In a robot vacuum cleaner, dirty air rises through a fixed duct into a lift-out dust bin. We need the seal between them.

The duct ends in a flat land, 73 x 13.5 mm, with a 48 x 5.5 mm opening in its middle (corner radius 1.5 mm). The bin's flat floor comes to rest 2.7 mm above the land, with an opening of 48.6 x 6.1 mm over the duct's. Around the joint the bin's seat has a cut-out of 57.4 x 14.9 mm, centred on the opening, and the seal has to stay inside it. The suction is below 1 kPa.

The bin is light, so the seal may push it up with 3 N at most. It is lifted out after every few runs and must seal again each time. Crumbs and hair pass through and should find no ledge. 200,000 a year.

A bin that is set down by hand needs a seal that takes up uneven gaps with little force. I use soft polyurethane foam, about 4 kPa at 40 % squeeze, die-cut from self-adhesive sheet so that it stays on the duct when the bin leaves.

At 4 mm thick it is pressed to 2.7 mm, a third of its height, which leaves travel for tolerances both ways. The frame is 4 mm wide all round, 56 x 13.5 mm outside. That fills the land's width and clears the cut-out by 0.7 mm. Its area is about 470 mm², so it pushes with no more than 0.004 x 470 = 1.9 N.

The window matches the duct's opening, and the bin's is slightly larger, so no step along the flow narrows and no edge faces the dirt, as long as the foam sits true. Stuck on by eye, half a millimetre off, it would stand that far into the duct's opening, so it is placed over a plug that fills the opening and is then drawn out.

The part in FreeCAD (millimetres):

```python
"""Inlet gasket, uncompressed. z = 0 is the duct's land; y counts from the robot's middle, so the opening's centre is at y = 9.5."""

import FreeCAD as App
import Part
from FreeCAD import Vector

PORT_Y = 9.5
PORT_L = 48
PORT_W = 5.5
GASKET_T = 4
GASKET_W = 4


def panel(x0, x1, y0, y1, corner):
    """A rectangle between its edges."""
    up = Vector(0, 0, 1)
    return Part.Face(Part.Wire([
        Part.makeLine(Vector(x0 + corner, y0, 0), Vector(x1 - corner, y0, 0)),
        Part.makeCircle(corner, Vector(x1 - corner, y0 + corner, 0), up, 270, 360),
        Part.makeLine(Vector(x1, y0 + corner, 0), Vector(x1, y1 - corner, 0)),
        Part.makeCircle(corner, Vector(x1 - corner, y1 - corner, 0), up, 0, 90),
        Part.makeLine(Vector(x1 - corner, y1, 0), Vector(x0 + corner, y1, 0)),
        Part.makeCircle(corner, Vector(x0 + corner, y1 - corner, 0), up, 90, 180),
        Part.makeLine(Vector(x0, y1 - corner, 0), Vector(x0, y0 + corner, 0)),
        Part.makeCircle(corner, Vector(x0 + corner, y0 + corner, 0), up, 180, 270),
    ]))


def port_outline(grow=0.0):
    return panel(-PORT_L / 2 - grow, PORT_L / 2 + grow, PORT_Y - PORT_W / 2 - grow, PORT_Y + PORT_W / 2 + grow, 1.5 + grow)


gasket = port_outline(GASKET_W).extrude(Vector(0, 0, GASKET_T))
gasket = gasket.cut(port_outline().extrude(Vector(0, 0, GASKET_T)))

result = gasket
Part.show(result)
```
